A talking toy listens through a slot in its chest, and its microphone must be held there without picking up the rattle of motors and gears through the shell. The microphone is a round capsule, 6 mm across and 2.7 mm high, with two leads at its back. The shell has a round pocket, 7.96 mm across at its seat, about 8.03 mm at its mouth and 3.5 mm deep; a sound slot of 3.6 × 1.8 mm opens in the middle of the seat. Design the piece between them, for 200,000 toys a year. It goes in by hand from behind, and must hold the capsule through a 0.9 m drop without covering the slot.

Only something soft can both grip the capsule and keep the shell's vibration off it, so this is a silicone cup, compression moulded.

The bore is 5.66 mm, which stretches 0.34 mm over the capsule and holds it without glue. The outside is 8.08 mm, squeezed by 0.12 mm at the pocket's seat, so it also seals round the sound path. The wall is 1.2 mm as moulded, and about 1 mm once squeezed between capsule and shell.

A lip 0.8 mm thick keeps the capsule off the seat. Its 3.6 mm opening matches the slot's length, so the lip does not cover the slot. The cup is 3.5 mm high, flush with both the capsule's back and the pocket's mouth, and open behind for the leads. A small taper at the front edge starts it into the pocket.

The part in CadQuery (millimetres):

```python
"""Microphone boot."""

import cadquery as cq

MIC_D = 6
MIC_H = 2.7
BOOT_D = 8
BOOT_LIP = 0.8


def turned(points):
    """A solid of revolution about z from (radius, z) corners."""
    return cq.Workplane("XZ").polyline(points).close().revolve(360, (0, 0), (0, 1))


def make_mic_boot():
    return turned([
        (1.8, 0),
        (BOOT_D / 2 - 0.3, 0),
        (BOOT_D / 2 + 0.04, 0.4),
        (BOOT_D / 2 + 0.04, BOOT_LIP + MIC_H),
        (MIC_D / 2 - 0.17, BOOT_LIP + MIC_H),
        (MIC_D / 2 - 0.17, BOOT_LIP),
        (1.8, BOOT_LIP),
    ])


result = make_mic_boot()
```
